The tool flange of a welding robot turns in a crossed roller bearing. This part holds the bearing in the wrist housing. Distances are outward from the housing's face.

- Bearing 60 × 90 × 13, sealed, flush with the face. Only its outer ring, from 74 to 90 mm in diameter, may be touched.
- The flange, 76 mm in diameter, turns from 1 to 9 mm out. Beyond it a 90 mm disc turns too.
- The housing face is 112 mm in diameter, with ten M3 threads on a 101 mm circle at ±24°, ±68°, ±90°, ±112° and ±156°.
- Tilting moment up to 43 N m.
- At zero, a 3 mm key must lie across this part and a slot in the flange, at 180°.
- Spatter and dust; no screw heads standing out.
- 1,000 a year.

The ring must press on the bearing's outer race without touching anything that turns. A 78 mm bore clears the flange by 1 mm all round and covers the race from 78 to 90 mm. As the race is flush with the face, a flat ring alone would not surely press on it: foil shims, chosen at assembly, make the ring nip it by 0.02 mm. The outside is 110 mm, 1 mm inside the housing's edge.

A tilting moment of 43 N m loads the worst M3 screw with about 200 N, far below its preload. Aluminium 6061-T6 is enough, turned from tube to save chips, then painted, with the back, the screw seats and the zero slot masked: a coat there would upset the nip, loosen the screws and keep the key out.

At 6 mm thick, the ring takes counterbores 3.5 mm deep, which sink the 3 mm heads by 0.5 mm and leave 2.5 mm of metal to clamp. It also ends 3 mm short of the turning disc.

The zero slot is 3 mm wide and 2 mm deep, and runs right across the ring at 180°. It lies midway between two screws 48° apart, so it cuts into neither counterbore.

CAD program (OpenSCAD, mm):

```openscad
// Bearing clamp ring.

$fn = 96;

LEAD = 0.5;  // lead-in chamfers
CLEAR = 3.4;
CAP_HEAD = 5.5;  // ISO 4762
ZERO_SLOT = [3, 2];  // width and depth of a zero mark; a key lies in the marks of both links at 0

eps = 0.01;

function polar(r, angle) = [r * cos(angle), r * sin(angle)];

WRIST_R = 56;
CLAMP_RING = [2 * WRIST_R - 2, 78, 6];  // outside and inside diameters, length; foil shims make it nip the bearing's outer race by 0.02
CLAMP_SCREWS = [for (a = [0, 180], b = [-24, 24, 68, 90, 112]) polar(50.5, a + b)];
CLAMP_GRIP = 2.5;
RING_MARK = [for (r = [35, 59]) polar(r, 180)];

// A turned ring with a chamfer on each corner.
module turned(outer, inner, length, lead) {
    ro = outer / 2;
    ri = inner / 2;
    rotate_extrude($fn = 360)
        polygon([
            [ro - lead, 0], [ro, lead],
            [ro, length - lead], [ro - lead, length],
            [ri + lead, length], [ri, length - lead],
            [ri, lead], [ri + lead, 0]
        ]);
}

// Clearance holes along z, with the heads sunk from top to seat.
module counterbored(points, top, seat) {
    for (p = points)
        translate(p) {
            translate([0, 0, -1])
                cylinder(d = CLEAR, h = top + 2);
            translate([0, 0, seat])
                cylinder(d = CAP_HEAD + 0.5, h = top - seat + eps);
        }
}

// A slot between two points of a face.
module zero_mark(ends, top, depth) {
    translate([0, 0, top - depth])
        linear_extrude(depth + 1)
            hull()
                for (at = ends)
                    translate(at)
                        circle(d = ZERO_SLOT[0]);
}

difference() {
    turned(CLAMP_RING[0], CLAMP_RING[1], CLAMP_RING[2], LEAD);
    counterbored(CLAMP_SCREWS, CLAMP_RING[2], CLAMP_GRIP);
    zero_mark(RING_MARK, CLAMP_RING[2], ZERO_SLOT[1]);
}
```
